Design the roof of a quadcopter's body, which is also its battery tray. Measure from the body's centre: x left, y to the tail, mm.

M2 screws hold it at (±17, ±23.5), (±9, 56.5), (±13.5, -58.5) and (±13.5, -46.5). Side plates bring up tabs 6 long (along y) and 2 thick at (±9.5, 43). A 2.5 mm peg rises at (-12.5, -16.5).

The 70 g pack is 30.5 wide and rests on two adhesive strips, 4.5 x 48, centred at (±12, -2.5). A 14 mm strap at y = -5 goes round pack and plate. Two live 2.8 mm leads drop past at (-4, -36.5) and (-7, -35.5), and must come away sideways, to the right, with the pack. A 2.4 mm antenna stem on the centreline, leaning back 50° from level, crosses the underside at y = 53.8.

Thrust presses the pack on with about 2.4 N.

The load is small and live leads rub on the edges, so I want an insulator: phenolic laminate, 2 mm thick, routed. Metal would be stiffer than needed and could short a chafed lead.

For the leads I cut a slot, open at the right edge, 3.8 mm wide at its closed end and 3.6 mm at its mouth, so they slip out and no plug has to pass through a hole. At the strap the plate narrows to the pack's own 30.5 mm, so the strap runs straight down the pack's sides. The waist is 18 mm long and its shoulders keep the strap from wandering.

Lightening windows under the pack reach at most 9.5 mm from the centreline. The adhesive strips begin at 9.75, so they clear the windows; only the peg's hole lies under one of them. At the tail an open notch 3.4 mm wide clears the leaning antenna stem. The peg gets a 2.7 mm hole, the screws 2.2 mm, and the tabs round-ended slots 2.3 mm wide.

CAD program (build123d, mm):

```python
"""Top plate."""

from build123d import *

PLATE_T = 2
M2_CLEAR = 2.2
STANDOFF_AT = (17, 23.5)
TAIL_STANDOFF_AT = (9, 56.5)
CHEEK_X = 13.5
NOSE_SCREW_Y = -58.5
POST_Y = -46.5
TAIL_X = 9.5
TAB_Y = 43
TAB_L = 6
TAB_PLAY = 0.3
ANTENNA_D = 2.4
PACK_W = 30.5
HOLDER_PLAY = 0.1
PEG_AT = (-12.5, -16.5)
PEG_D = 2.5
LEAD_SLOT = [(-1.5, -36.5), (-16, -34.5)]
LEAD_SLOT_W = 3.8


def pair(x, y):
    return [(x, y), (-x, y)]


def four(x, y):
    return pair(x, y) + pair(x, -y)


def outline(corners):
    """A flat face through corners (x, y, radius)."""
    with BuildSketch() as sketch:
        Polygon(*[c[:2] for c in corners], align=None)
        for x, y, radius in corners:
            if radius:
                fillet(sketch.vertices().sort_by_distance((x, y, 0))[0], radius)
    return sketch.sketch


def symmetric(half):
    """The outline whose +x half runs through these corners."""
    return outline(half + [(-x, y, r) for x, y, r in reversed(half) if x])


def tab_slots():
    with BuildSketch() as slots:
        with Locations(*pair(TAIL_X, TAB_Y)):
            SlotCenterToCenter(TAB_L - 2 * TAB_PLAY, PLATE_T + TAB_PLAY, rotation=90)
    return slots.sketch


waist, notch = PACK_W / 2, ANTENNA_D / 2 + 0.5
edge = [(7, -55.8, 6), (11.5, -62.3, 2.5), (17.4, -62.3, 3), (17.4, -54, 10), (16, -35, 10), (21, -27, 4), (21, -20.5, 3), (waist, -14, 2),
        (waist, 4, 3), (17, 12, 10), (21, 19.5, 4), (21, 26, 4), (12.5, 36, 10), (12.5, 60.2, 3), (6.5, 60.2, 2), (4.5, 55, 2), (notch, 55, 0.5), (notch, 51.5, 1.5)]
(end_x, end_y), (mouth_x, mouth_y), half = *LEAD_SLOT, LEAD_SLOT_W / 2
slot = [(mouth_x - 1.5, mouth_y + half, 1), (end_x, end_y + half, 1.6), (end_x, end_y - half, 1.6), (mouth_x, mouth_y - half, 1)]  # the pack's leads slip in from the side
with BuildPart() as plate:
    with BuildSketch():
        add(outline(edge + [(-x, y, r) for x, y, r in edge[:4:-1]] + slot + [(-x, y, r) for x, y, r in edge[3::-1]]))
        with Locations(*four(*STANDOFF_AT), *pair(*TAIL_STANDOFF_AT), *pair(CHEEK_X, NOSE_SCREW_Y), *pair(CHEEK_X, POST_Y)):
            Circle(M2_CLEAR / 2, mode=Mode.SUBTRACT)
        add(tab_slots(), mode=Mode.SUBTRACT)
        add(symmetric([(6.5, -50, 1.2), (4, -41, 1.2)]), mode=Mode.SUBTRACT)  # nose window
        with Locations(PEG_AT):
            Circle(PEG_D / 2 + HOLDER_PLAY, mode=Mode.SUBTRACT)
        add(symmetric([(3, 34, 1.2), (4.8, 48.6, 1.2)]), mode=Mode.SUBTRACT)  # tail window
        for y, width, length in ((-22, 17, 9), (-6.5, 19, 15), (11.5, 19, 15), (26, 15, 7)):  # under the pack
            with Locations((0, y)):
                RectangleRounded(width, length, 2.5, mode=Mode.SUBTRACT)
    extrude(amount=PLATE_T)

result = plate.part
```
